This is the middle body of a servo motor, 127.8 mm between its end faces: it holds the stator, joins the front flange to the rear end shield, and leads off 170 W. Seen from the shaft end, with x to the right and y up from the axis, the flange has a 101.97 x 5 mm spigot and eight M4 screws at (±30.8, ±51.5) and (±51.5, ±30.8), the shield an equal spigot and four M4 screws at (±51.5, 30.8) and (±27.5, -47.8), and each end a 4 mm dowel at (18.7, -51.8). The steel stator, 102.09 mm in diameter and 76.2 mm long, ends 107 mm behind the front face, is clocked by a 4 mm pin from below 35.8 mm behind that face, and passes on 20.3 N m; four mounting bolts on the diagonals, 65 mm from the axis, need 8 mm clear all round along the whole length, and 6,000 housings are needed a year.

The bolts need a free path from end to end, so the section is constant: an extrusion in 6063-T6, which also conducts heat well. It is sawn, bored and tapped.

The outside is 113.7 mm across its flats, with a channel in each corner that leaves over 9 mm round the bolt's axis. The channel's root has a 9 mm radius. A sharp corner would lie 50.9 mm from the axis and break into the bore, whose radius is 51; the radius leaves about 3.7 mm of wall.

The extruded bore of 100.6 mm is opened to 102 mm from the front to a depth of 107 mm, which leaves a shoulder that stops the stator, and for 6 mm at the rear for the shield's spigot. The M4 threads are blind, 11.5 mm deep, so they open no way into the motor. The front dowel and the stator's pin are tight in 3.98 mm holes; the rear dowel has play here.

CAD program (CadQuery, mm):

```python
"""Housing. Its front face is z = 0."""

import math
import cadquery as cq

FRAME = 113.7
HALF = FRAME / 2
FLANGE_T = 12.2
HOUSING_L = 127.8
LEAD_IN = 0.6
SEAT_D = 102
SPIGOT_L = 5
DOWEL_D, DOWEL_L, DOWEL_DEPTH, DOWEL_FIT, DOWEL_PLAY, DOWEL_XY = 4, 8, 4.5, 0.02, 0.1, (18.7, -51.8)  # clocks flange and end shield
PITCH = {3: 0.5, 4: 0.7, 8: 1.25}
DRILL_POINT = 140
FLANGE_SCREW_XY = (30.8, 51.5)
CHANNEL, CHANNEL_R, DECK_HALF, DECK_EDGE = 36, 9, 35.5, 2.5
LUG_FROM, LUG_TO, LUG_EDGE, SIDE_FLAT, SIDE_GROOVE = 25, 36.6, 0.8, 12.5, (52, 23.5)
EXTRUDED_BORE, SEAT_RELIEF, HOUSING_THREAD_L = 100.6, (1.3, 0.3), 11.5
SHIELD_SCREW_TOP = FLANGE_SCREW_XY[::-1]
SHIELD_SCREW_BOTTOM = (27.5, -47.8)
STACK_AT = -43
STACK_L = 76.2
STACK_END = STACK_AT - STACK_L
STATOR_PIN_AT = STACK_AT - 5


def four(x, y):
    return [(x, y), (-x, y), (-x, -y), (x, -y)]


def both_sides(corners):
    """A right half, listed from the top down, with its mirror image."""
    return corners + [(-x, *rest) for x, *rest in reversed(corners)]


def all_round(corners):
    """An upper right quarter, listed from the top down, mirrored to a whole outline."""
    return both_sides(corners + [(x, -y, *rest) for x, y, *rest in reversed(corners)])


def turned(corners):
    """The body that a half section (radius, z) sweeps about z."""
    return cq.Workplane("XZ").polyline(corners).close().revolve(360, (0, 0, 0), (0, 1, 0))


def drill_tip(d):
    return d / 2 / math.tan(math.radians(DRILL_POINT / 2))


def tap_drill(d):
    return round(d - PITCH[d], 1)


def drilled_depth(d, thread_l):
    return thread_l + 3 * PITCH[d]


def blind_hole(d, depth):
    """A drilled hole, down from z = 0."""
    return turned([(0, 0), (d / 2, 0), (d / 2, -depth), (0, -depth - drill_tip(d))])


def tapped_hole(d, thread_l):
    """A blind thread, down from z = 0, with the tap drill's hole below it."""
    core, depth = tap_drill(d), drilled_depth(d, thread_l)
    return turned([(0, 0), (d / 2, 0), (d / 2, -thread_l), (core / 2, -thread_l), (core / 2, -depth), (0, -depth - drill_tip(core))])


def from_rear(tool):
    """A tool for the front face, turned over to enter the rear face."""
    return tool.rotate((0, 0, 0), (1, 0, 0), 180).translate((0, 0, -HOUSING_L))


def at_points(tool, points):
    return cq.Workplane("XY").pushPoints(points).eachpoint(tool.val())


FLANGE_SCREWS = four(*FLANGE_SCREW_XY) + four(*FLANGE_SCREW_XY[::-1])
SHIELD_SCREWS = both_sides([SHIELD_SCREW_TOP, SHIELD_SCREW_BOTTOM])
HOUSING_OUTLINE = all_round([(DECK_HALF, HALF, DECK_EDGE), (CHANNEL, CHANNEL, CHANNEL_R), (HALF, LUG_TO, LUG_EDGE),
                             (HALF, LUG_FROM, LUG_EDGE), (*SIDE_GROOVE, 1.2), (HALF, SIDE_FLAT, 2)])
SEAT_DEPTH = -STACK_END - FLANGE_T
REAR_SEAT_DEPTH = SPIGOT_L + 1

seat, (relief_w, relief_depth) = SEAT_D / 2, SEAT_RELIEF
housing = cq.Workplane("XY").polyline([(x, y) for x, y, _ in HOUSING_OUTLINE]).close().extrude(-HOUSING_L)
for x, y, radius in HOUSING_OUTLINE:
    housing = housing.edges(cq.selectors.NearestToPointSelector((x, y, -HOUSING_L / 2))).fillet(radius)

# The stator's seat with its shoulder, and the seat of the end shield
housing = housing.cut(
    turned([(0, 0), (seat + LEAD_IN, 0), (seat, -LEAD_IN), (seat, relief_w - SEAT_DEPTH), (seat + relief_depth, relief_w - SEAT_DEPTH),
            (seat + relief_depth, -SEAT_DEPTH), (EXTRUDED_BORE / 2, -SEAT_DEPTH), (EXTRUDED_BORE / 2, REAR_SEAT_DEPTH - HOUSING_L),
            (seat, REAR_SEAT_DEPTH - HOUSING_L), (seat, LEAD_IN - HOUSING_L), (seat + LEAD_IN, -HOUSING_L), (0, -HOUSING_L)])
)

screw_hole = tapped_hole(4, HOUSING_THREAD_L)
housing = housing.cut(at_points(screw_hole, FLANGE_SCREWS)).cut(at_points(from_rear(screw_hole), SHIELD_SCREWS))

# The front dowel is tight in the housing; the rear one is tight in the end shield, whose hole it closes
housing = (
    housing
    .cut(blind_hole(DOWEL_D - 0.2, DOWEL_DEPTH + 0.6).translate((*DOWEL_XY, 0)))
    .cut(cq.Workplane("XY").center(*DOWEL_XY).circle((DOWEL_D - DOWEL_FIT) / 2).extrude(-DOWEL_DEPTH))
    .cut(from_rear(blind_hole(DOWEL_D + DOWEL_PLAY, DOWEL_DEPTH)).translate((*DOWEL_XY, 0)))
)

stator_pin_hole = (
    cq.Workplane("XZ", origin=(0, -HALF, STATOR_PIN_AT + FLANGE_T))
    .circle((DOWEL_D - DOWEL_FIT) / 2)
    .extrude(-DOWEL_L)
)
housing = housing.cut(stator_pin_hole)

result = housing
```
